At up to 29,000 rpm and 15 mN m, this pinion passes a servo motor's torque to the first wheel of a greased gear train, at 5:1. Heights count from the lower end of the flat on the motor's 1.5 mm shaft, which is 1.35 mm across the flat and ends at 1.4 mm; the wheel lies from 0.1 to 1.1 mm on a centre 9.9 mm away, with 55 teeth of module 0.3, 20°, shifted −0.45, and a fixed roof with a 4.6 mm bore closes over the pinion at 1.7 mm. Nothing may be pressed onto the motor, and 3,000 pinions are needed a year.

A 5:1 ratio against 55 teeth gives 11 teeth. So few would be undercut, and a shift of +0.45 prevents that and restores the standard centre distance. The shift also sharpens the tips, so they are topped to 4.1 mm to keep a land.

The tooth force is only 15 / 1.65 = 9 N, so brass is strong enough and is quick to turn, broach and hob. The blank is turned from bar, the flatted bore is broached, and the teeth are hobbed on that bore so that they run true to the shaft.

The bore is 0.02 mm larger than the shaft. The pinion slips on, the flat drives it, and retaining compound in the gap keeps it there. About 0.65 mm of brass remains between bore and tooth roots. At 1.4 mm long it covers the wheel's whole face and stays 0.3 mm under the roof.

The part in FreeCAD (millimetres):

```python
"""Motor pinion."""

import math
import FreeCAD as App
import Part
from FreeCAD import Vector

STAGE_1 = (0.3, 11, 0.02)  # module, pinion, thinning
SHIFT = 0.45  # pinions are shifted out and wheels in
MOTOR_SHAFT_D = 1.5
MOTOR_FLAT = 1.35
MOTOR_PINION_L = 1.4
MOTOR_PINION_D = 4.1
BOND_GAP = 0.02


def polar(radius, angle):
    return Vector(radius * math.cos(angle), radius * math.sin(angle), 0)


def flatted(d, across, length):
    """A round with one flat, toward +y."""
    round_bar = Part.makeCylinder(d / 2, length)
    return round_bar.cut(Part.makeBox(d, d, length, Vector(-d / 2, across - d / 2, 0)))


def root_d(module, teeth, shift):
    return module * (teeth - 2.5 + 2 * shift)


def involute_teeth(module, teeth, shift, thinning, outside):
    """Spur teeth of 20 degrees with round roots, the first on +x; outside tops them."""
    pressure, pitch = math.radians(20), 2 * math.pi / teeth
    base = module * teeth / 2 * math.cos(pressure)
    root, tip = root_d(module, teeth, shift) / 2, outside / 2
    thickness = module * (math.pi / 2 + 2 * shift * math.tan(pressure)) - thinning

    def half_angle(radius):
        roll = math.acos(base / radius)
        return thickness / (module * teeth) + math.tan(pressure) - pressure - math.tan(roll) + roll

    def spline(points):
        curve = Part.BSplineCurve()
        curve.interpolate(points)
        return curve.toShape()

    start = max(base, root + 0.3 * module)
    radii = [start + (tip - start) * f for f in (0, 0.12, 0.35, 0.65, 1)]
    edges = []
    for k in range(teeth):
        rising, falling = [[polar(r, k * pitch + side * half_angle(r)) for r in radii] for side in (-1, 1)]
        following = polar(start, (k + 1) * pitch - half_angle(start))
        edges += [spline(rising),
                  Part.Arc(rising[-1], polar(tip, k * pitch), falling[-1]).toShape(),
                  spline(falling[::-1]),
                  Part.Arc(falling[0], polar(root, (k + 0.5) * pitch), following).toShape()]
    return Part.Face(Part.Wire(edges))


def motor_pinion_bore():
    return flatted(MOTOR_SHAFT_D + BOND_GAP, MOTOR_FLAT + BOND_GAP, MOTOR_PINION_L)


module, pinion, thinning = STAGE_1
gear = involute_teeth(module, pinion, SHIFT, thinning, MOTOR_PINION_D).extrude(Vector(0, 0, MOTOR_PINION_L))

result = gear.cut(motor_pinion_bore())
Part.show(result)
```
